Both sides of an actuator's barrel have a seat near the front that needs a plate, two per actuator and 3,000 a year. On one side the plate also clamps a circuit board and a thin cover. From the seat's rear edge on the rod axis, x runs forwards, y sideways and z up. Each seat is 5.7 mm long, at 4.7 mm from the axis, with M1 holes at x = 1.4, z = ±3.7. Beyond z = ±4.55, as far as the barrel's top and bottom at z = ±5.5, it drops to 4.0 mm from the axis, with 0.5 mm radii in the rear corners and an open front end. On the board's side the seat is 0.1 mm lower up to x = 3.2; there the board's outer face is 4.7 mm from the axis, and on it lies the cover's tongue, 0.3 mm thick, 4.8 mm wide and 1.9 mm long, with 0.3 mm corner radii. Plates may stand up to 6.2 mm from the axis.

One shape for both sides halves the programs and fixtures, so the plate is symmetrical about its middle and turns over to the other side. The tongue's recess is simply unused there.

It is milled from both faces at the end of a 7075 aluminium bar, on which it hangs by a tab, and then anodised. The plate is 0.8 mm thick, which takes the countersunk M1 heads 0.1 mm below the face.

Lips along the top and bottom reach 0.6 mm into the lower parts of the seat. With 0.05 mm of play they locate the plate in height. Their rear inner corners are rounded by 0.5 mm to suit the seat's radii.

A recess 0.3 mm deep and 5 mm wide takes the tongue. On the board's side the plate rests on the seat's front part, and its screws press the rear onto tongue and board instead of the barrel. Fine vee lines cross the two chamfers.

CAD program (build123d, mm):

```python
"""Side plate."""

import math
from build123d import *

GAP = 0.05
SEAM = 0.1
M1_CLEAR = 1.1
SINK_D = 1.9
SINK_DEEP = 0.1
BOARD_Y, BOARD_T, COVER_T = 4.1, 0.6, 0.3
LAND_Y = BOARD_Y + BOARD_T
ROOM_R = 1
BARREL_Y = LAND_Y + COVER_T
PLATE_L, PLATE_Y, PLATE_Z, PLATE_CHAMFER, PLATE_LIP_Y, PLATE_LIP_Z, PLATE_SCREW_AT, PLATE_SCREW_Z = 5.7, 5.5, 5.5, 0.9, 4.1, 4.6, 1.4, 3.7
PLATE_SEAM_AT = 2.4
SMALL_R = 0.5
TONGUE_Z = 2.4
TONGUE_L = 2.2
PY = (0, 1, 0)
BOTH = (1, -1)
CUT = Mode.SUBTRACT
UPRIGHT = (Align.CENTER, Align.CENTER, Align.MIN)
PLATE_SEAMS = [((PLATE_SEAM_AT, -PLATE_Y - SEAM, s * (PLATE_Z - PLATE_CHAMFER - SEAM)), (PLATE_SEAM_AT, PLATE_CHAMFER - PLATE_Y + SEAM, s * (PLATE_Z + SEAM)), (0, -1, s)) for s in BOTH]


def block(xs, ys, zs, mode=Mode.ADD):
    """A box between two values on each axis."""
    with Locations((min(xs), min(ys), min(zs))):
        Box(*(abs(b - a) for a, b in (xs, ys, zs)), align=Align.MIN, mode=mode)


def round_bar(at, along, d, length, mode=Mode.ADD):
    with Locations(Plane(at, z_dir=along)):
        Cylinder(d / 2, length, align=UPRIGHT, mode=mode)


def bore(at, along, d, depth, lead_in=0):
    round_bar(at, along, d, depth, CUT)
    if lead_in:
        with Locations(Plane(at, z_dir=along)):
            Cone(d / 2 + lead_in, d / 2, lead_in, align=UPRIGHT, mode=CUT)


def countersink(at, along, depth, below=SINK_DEEP):
    """For a countersunk M1 screw, whose head lies a little below the face."""
    bore(at, along, M1_CLEAR, depth, (SINK_D - M1_CLEAR) / 2 + below)


def pocket(xs, ys, zs, r):
    """A milled pocket that opens along Y, with round corners."""
    with BuildSketch(Plane.XZ.offset(-max(ys))) as plan:
        with Locations((sum(xs) / 2, sum(zs) / 2)):
            RectangleRounded(abs(xs[1] - xs[0]), abs(zs[1] - zs[0]), r)
    extrude(plan.sketch, abs(ys[1] - ys[0]), mode=CUT)


def section(near, far, half_z, near_top=0, near_foot=0, far_top=0, far_foot=0, x=0):
    """A rectangle across the axis, with a chamfer at each corner that is given one."""
    corners = [(near, half_z, near_top), (near, -half_z, near_foot), (far, half_z, far_top), (far, -half_z, far_foot)]
    with BuildSketch(Plane.YZ.offset(x)) as plan:
        with Locations(((near + far) / 2, 0)):
            Rectangle(far - near, 2 * half_z)
        for y, z, size in corners:
            if size:
                chamfer(plan.vertices().sort_by_distance((y, z, 0))[0], size)
    return plan.sketch


def seam(start, end, normal):
    """A vee line in a face."""
    run = Vector(end) - Vector(start)
    with BuildSketch(Plane(start, x_dir=normal, z_dir=run)) as vee:
        Rectangle(SEAM * math.sqrt(2), SEAM * math.sqrt(2), rotation=45)
    extrude(vee.sketch, run.length, mode=CUT)


with BuildPart() as plate:
    extrude(section(-PLATE_Y, -PLATE_LIP_Y, PLATE_Z, PLATE_CHAMFER, PLATE_CHAMFER, x=GAP), PLATE_L - 2 * GAP)
    block((0, PLATE_L), (-LAND_Y, 0), (-PLATE_LIP_Z, PLATE_LIP_Z), CUT)
    fillet(plate.edges().filter_by(Axis.Y).group_by(Axis.X)[0].sort_by(Axis.Z)[1:3], SMALL_R)
    for start, end, normal in PLATE_SEAMS:
        seam(start, end, normal)
    pocket((-2 * ROOM_R, TONGUE_L + 0.2), (-BARREL_Y, 0), (-TONGUE_Z - 0.1, TONGUE_Z + 0.1), ROOM_R)  # takes the cover's tongue
    for s in BOTH:
        countersink((PLATE_SCREW_AT, -PLATE_Y, s * PLATE_SCREW_Z), PY, PLATE_Y - LAND_Y)

result = plate.part
```
